In a trumpet valve, this part links the piston to the stem above and houses the return spring. Heights are from the piston's top rim with the valve up.

- The piston is a shell of 16 mm bore and 16.99 mm outside. This part must stand square on it. A 1.5 mm pin at 1.75 mm below the rim, toward the player, sets its angle. Inside the shell, the room below -4.1 mm is taken.
- The stem screws in from above: 12 x 0.5 mm thread, 5 mm long, its collar seating at 35 mm.
- A fixed guide plate lies from 5 to 6 mm: a disc of 11.2 mm, with lugs out to the casing, 4.9 mm wide toward the player and 2.9 mm opposite. The valve moves down 16 mm past it and must not turn.
- The spring is 10 mm outside and stands on the guide.
- The casing's bore is 17 mm.
- Oily and damp; three per instrument, 1,200 a year.

The guide stands still while this part moves past it, so the barrel is a tube with two long slots. They are 5 and 3 mm wide, which leaves the lugs 0.1 mm and lets the valve go together one way only. Each has 18 mm between the centres of its round ends: 16 mm of stroke, 1 mm of guide, and 0.5 mm spare at each end.

The guide goes in edgewise and on end through the wide slot: it is 18.7 mm long over its lugs, and the slot 23 mm. In the bore it gets a quarter turn about its upright length, which its disc has room for, at √(11.2² + 1²) = 11.24 mm over the corners. Then it is tipped flat at the slots' middle, and the lugs swing out through them at their plain widths of 4.9 and 2.9 mm. Their tips pass the wall within 7.4 mm of the middle, and the slots are straight for 9 mm each way. The guide must not be rolled flat with its lugs already in the slots: they are 1 mm thick and measure 5.00 and 3.07 mm over their corners, so the narrow one would bind.

The bore is 11.5 mm, which clears the spring and the guide's disc. Along the slots the outside is 12.7 mm, so the wall is a light 0.6 mm. At the top it swells to 13.5 mm round the stem's thread.

The foot is 15.9 mm across and enters the shell by 3.5 mm. A 16.6 mm shoulder above it seats on the rim and squares the barrel. An undercut below the shoulder clears the inner corner. Foot, shoulder and thread are turned from brass in one holding, so that they run true, and the slots are then milled. A 1.55 mm hole takes the pin.

The part in FreeCAD (millimetres):

```python
"""Spring barrel. The piston's top rim is at z = 86 with the valve up, and +x is toward the player."""

import FreeCAD as App
import Part
from FreeCAD import Vector

SOLDER_GAP = 0.05
EDGE = 0.2
CASING_Z1 = 124
GUIDE_Z = 91
NOTCH_D = {1: 5, -1: 3}  # wide toward +x, narrow toward -x: a valve seats one way round only
STROKE = 16
PISTON_Z1 = 86
SHELL_BORE = 16
LINER_D = SHELL_BORE - 2 * SOLDER_GAP
BARREL_D, BARREL_WAIST, BARREL_BORE, BARREL_LAP = 13.5, 12.7, 11.5, 3.5
SHOULDER_D, SHOULDER_T, UNDERCUT_W = 16.6, 1, 0.5  # the barrel's shoulder seats on the shell's rim and squares it
PIN_D, PIN_L, PIN_Z = 1.5, 2.6, PISTON_Z1 - BARREL_LAP / 2  # toward +x; it sets the barrel's slots to the ports
GUIDE_T = 1
STEM_THREAD = 12
PLUG_L = 5
COLLAR_T = 1.5
STEM_FELT_T = 1.5
BARREL_Z0, BARREL_Z1 = PISTON_Z1 - BARREL_LAP, CASING_Z1 - STEM_FELT_T - COLLAR_T
SLOT_Z, SLOT_L = GUIDE_Z + (GUIDE_T + STROKE) / 2, GUIDE_T + STROKE + 1  # between the centres of its ends


def pin_hole():
    return Part.makeCylinder(
        (PIN_D + SOLDER_GAP) / 2, 2 * PIN_L, Vector(BARREL_BORE / 2 - 1, 0, PIN_Z), Vector(1, 0, 0)
    )


def make_barrel_blank():
    r, waist, foot, inside, thread = BARREL_D / 2, BARREL_WAIST / 2, LINER_D / 2, BARREL_BORE / 2, BARREL_Z1 - PLUG_L - 1
    shoulder, top = SHOULDER_D / 2, PISTON_Z1 + SHOULDER_T
    undercut = foot - EDGE
    points = [
        (inside, BARREL_Z0), (foot, BARREL_Z0),
        (foot, PISTON_Z1 - UNDERCUT_W), (undercut, PISTON_Z1 - UNDERCUT_W), (undercut, PISTON_Z1),
        (shoulder, PISTON_Z1), (shoulder, top), (waist, top),
        (waist, thread - 2), (r, thread - 0.5), (r, BARREL_Z1),
        (STEM_THREAD / 2, BARREL_Z1), (STEM_THREAD / 2, thread), (inside, thread),
    ]
    profile = Part.makePolygon([Vector(x, 0, z) for x, z in points + points[:1]])
    return Part.Face(profile).revolve(Vector(0, 0, 0), Vector(0, 0, 1), 360)


def make_slot(side, width):
    r = width / 2
    z0, z1 = SLOT_Z - SLOT_L / 2, SLOT_Z + SLOT_L / 2
    outline = Part.Wire([
        Part.Arc(Vector(0, r, z1), Vector(0, 0, z1 + r), Vector(0, -r, z1)).toShape(),
        Part.LineSegment(Vector(0, -r, z1), Vector(0, -r, z0)).toShape(),
        Part.Arc(Vector(0, -r, z0), Vector(0, 0, z0 - r), Vector(0, r, z0)).toShape(),
        Part.LineSegment(Vector(0, r, z0), Vector(0, r, z1)).toShape(),
    ])
    return Part.Face(outline).extrude(Vector(side * BARREL_D, 0, 0))


barrel = make_barrel_blank()
for side, width in NOTCH_D.items():
    barrel = barrel.cut(make_slot(side, width))

result = barrel.cut(pin_hole())
Part.show(result)
```
